- Links a brass cross handle to the spindle of a concealed stop valve, and lets the handle go on in nine positions.
- Handle side: a blind hexagon socket, 11.5 mm across flats and 6 mm deep. The insert must stay in it when the handle is pulled off.
- Spindle side: 9 mm outside, with nine round-bottomed flutes of 1 mm radius and a 7.5 mm root circle. They run the socket's full depth.
- The handle must push on and pull off by hand, squarely, with no rattle once on.
- A centre screw holds the handle along the axis. It clamps by friction, but the insert must bear the full 6 N m alone.
- Damp, and warm from a valve at up to 70 °C.
- 12,000 a year.

Tight in the handle yet free on the spindle: these needs pull against each other, because pressing the outside closes the bore. The hexagon is 11.6 mm, a press of 0.1 mm. The bore is therefore moulded open, at 9.3 mm, and the ribs stand 0.15 mm off the flutes' roots, so play remains after pressing.

Three thin vees, on every third rib, reach the 7.5 mm root circle. They crush slightly as the handle goes on, and so centre it. The push is estimated at 35 N and is to be tried on mouldings.

PBT with 30% glass carries the torque. At 6 N m, nine ribs with about 3 mm² each at a 4.2 mm radius see about 53 MPa.

It is injection moulded with one straight pull and no draft, so the ribs bear evenly between their lead-ins. Both ends are alike, so either may go in first.

The part in CadQuery (millimetres):

```python
"""Splined insert. Alike at both ends, and without draft, so that it bears all along: tight in the hub, a push fit on the spindle."""

import math

import cadquery as cq

EDGE = 0.3
SPLINE_D = 9
SPLINE_ROOT_D = 7.5
FLUTES = 9
FLUTE_D = 2
INSERT_AF = 11.5
INSERT_L = 6
INSERT_PRESS, RIB_PLAY = 0.1, 0.1  # drawn free; closed by its press in the hub, the insert keeps this play a side on the spline
INSERT_BORE = SPLINE_D + 2 * RIB_PLAY + INSERT_PRESS
CRUSH_RIBS, CRUSH_R = 3, 0.3  # thin vees on every third rib take up the play, and give way to a push by hand

insert = (
    cq.Workplane("XY")
    .polygon(6, (INSERT_AF + INSERT_PRESS) / math.cos(math.pi / 6))
    .extrude(INSERT_L)
    .faces("|Z")
    .edges()
    .chamfer(EDGE)
)

ribs = (
    cq.Workplane("XY")
    .polarArray((SPLINE_ROOT_D + FLUTE_D + INSERT_PRESS) / 2, 0, 360, FLUTES)
    .circle(FLUTE_D / 2 - RIB_PLAY)
    .extrude(INSERT_L)
)
crush_ribs = (  # crush ribs, whose edges reach the flutes' roots
    cq.Workplane("XY")
    .transformed(rotate=(0, 0, 180))
    .polarArray(SPLINE_ROOT_D / 2 + CRUSH_R, 180, 360, CRUSH_RIBS, rotate=False)
    .polygon(3, 2 * CRUSH_R)
    .extrude(INSERT_L)
)
bore = cq.Workplane("XY").circle(INSERT_BORE / 2).extrude(INSERT_L).cut(ribs).cut(crush_ribs)
insert = insert.cut(bore)

for z, direction in ((0, 1), (INSERT_L, -1)):  # lead-ins on the ribs
    lead_in = cq.Solid.makeCone(
        SPLINE_D / 2, 0, SPLINE_D / 2, pnt=cq.Vector(0, 0, z), dir=cq.Vector(0, 0, direction)
    )
    insert = insert.cut(cq.Workplane(obj=lead_in))

result = insert
```
